Two of these carry the upper crank shaft of a sausage stuffer and set its endwise position.

- Shaft 14.95 mm in diameter, turned slowly by hand, greased.
- Each sits in a 30 H7 bore in an aluminium casting with no shoulder. The casting is 15 mm thick at its foot, from which the gaps below are taken. Its faces draft 2° each, so the bore is 14.6 mm long nearest the foot and 12.5 mm at the far side.
- Left: a pinion's end face stands 0.5 mm from the casting. Its teeth run from 20.4 mm root to 29.4 mm tip diameter, and a 0.6 mm fillet joins it to the shaft.
- Right: a 22 mm gear boss ends 0.4 mm from the casting. Outside, a side plate stands 1 mm off.
- Radial load on the left one: 1.5 kN in use, 4 kN at worst.
- Slipping the crank on pushes the left one outward with up to 100 N.
- 6,000 a year, one design for both places.

Bearing pressure is 1,500/(15 × 15) = 6.7 MPa in use and 18 MPa at worst. Phosphor bronze takes that at hand speed. The bush is turned from bar.

With no shoulder behind it, the fit alone resists the axial push. The outside is 30.05 js7, which leaves roughly 0.016 to 0.06 mm of interference in the H7 bore. I estimate that this holds several hundred newtons, to be tested. A 0.5 mm chamfer beside the nose eases the inner end.

The nose is 20 mm across and 0.5 mm long. It touches the pinion inside its 20.4 mm root circle, so the teeth never rub on the bush. On the right the bush sits 0.5 mm further out, within the 1 mm to the side plate, and leaves the boss 0.4 mm of end play.

The 15 mm bore opens with a 0.6 mm countersink, which clears the shaft's fillet.

The model, in CadQuery:

```python
"""Thrust bush. Its nose locates the fast shaft, clear of the teeth."""

import cadquery as cq

SHOULDER_R = 0.6  # beside the rack pinion
BUSH_BORE = 15
BUSH_L = 15
THRUST_D = 30
THRUST_NOSE = (20, 0.5)
THRUST_PRESS = 0.05

bush = (
    cq.Workplane("XY")
    .circle((THRUST_D + THRUST_PRESS) / 2)
    .extrude(BUSH_L)
    .faces(">Z")
    .edges()
    .chamfer(0.5)
    .faces(">Z")
    .workplane()
    .circle(THRUST_NOSE[0] / 2)
    .extrude(THRUST_NOSE[1])
    .faces(">Z")
    .workplane()
    .cskHole(BUSH_BORE, BUSH_BORE + 2 * SHOULDER_R, 90)
)

result = bush
```
